- Fixed counter-face of a motor's holding brake: a friction disc is pressed against it. Datum: the rubbing face.
- Disc: rubs between 100 and 124 mm diameter, with 1,830 N and up to 31 N m on this face.
- Held on three spacers, 10 mm in diameter and 14 mm long, on a 137 mm circle at 30°, 150° and 270°, by M5 countersunk screws from the side away from the disc.
- Room away from the disc: 6.5 mm to the next wall, screw heads included; 157 mm across.
- A bearing boss 72 mm across reaches to within 3 mm of the datum plane, in the middle.
- The brake's air gap is only 0.2 mm, so the face must be flat and stay so under load.
- Dry and closed in; 3,000 a year.

A flat steel ring does the job, once it is thicker than drawn: S235, laser-cut, countersunk, then ground on both faces, because waviness would eat into a 0.2 mm air gap. It is blackened against rust.

The thickness is 4.8 mm, which leaves 1.7 mm to the wall behind. The screws sit in 11.2 mm countersinks, 2.85 mm deep, so nothing stands proud there. The 88 mm bore clears the bearing boss by 8 mm all round and still supports the whole rubbing band from 100 mm outward. The outside is 154 mm, 3.5 mm beyond the spacers.

Each screw takes 1,830/3 = 610 N along its axis, and the torque puts 31 N m/(3 × 0.0685 m) = 150 N sideways at each spacer. Both are small for M5. The ring will bow between its three supports. Taken as a curved beam of 33 x 4.8 mm (I = 33 × 4.8³/12 = 304 mm⁴), with the 1,830 N spread evenly round the rubbing band, it gives way by about 0.13 mm midway between them, over half of the air gap. So the face does not stay flat under load, as it must. The bow adds to the working air gap, so the magnet must pull in over about 0.3 mm even when the brake is new. The ring must be made 6 mm thick: it then bows half as much, about 0.07 mm, and still clears the wall by 0.5 mm. That leaves the magnet about 0.27 mm to pull in over; this is to be tested.

The part in CadQuery (millimetres):

```python
"""Brake plate. The screw heads' side is at z = 0, the rubbing face (the datum) at z = 4.8."""

import cadquery as cq

M5_CLEAR = 5.5
BRAKE_D, BRAKE_PCD = 154, 137
PLATE_T, PLATE_BORE, COUNTERSINK_D = 4.8, 88, 11.2
SPACER_TURN = 30

plate = (
    cq.Workplane("XY")
    .circle(BRAKE_D / 2)
    .circle(PLATE_BORE / 2)
    .extrude(PLATE_T)
    .faces("<Z")
    .workplane(origin=(0, 0, 0))
    .polarArray(BRAKE_PCD / 2, -SPACER_TURN, 360, 3)
    .cskHole(M5_CLEAR, COUNTERSINK_D, 90)
)

result = plate
```
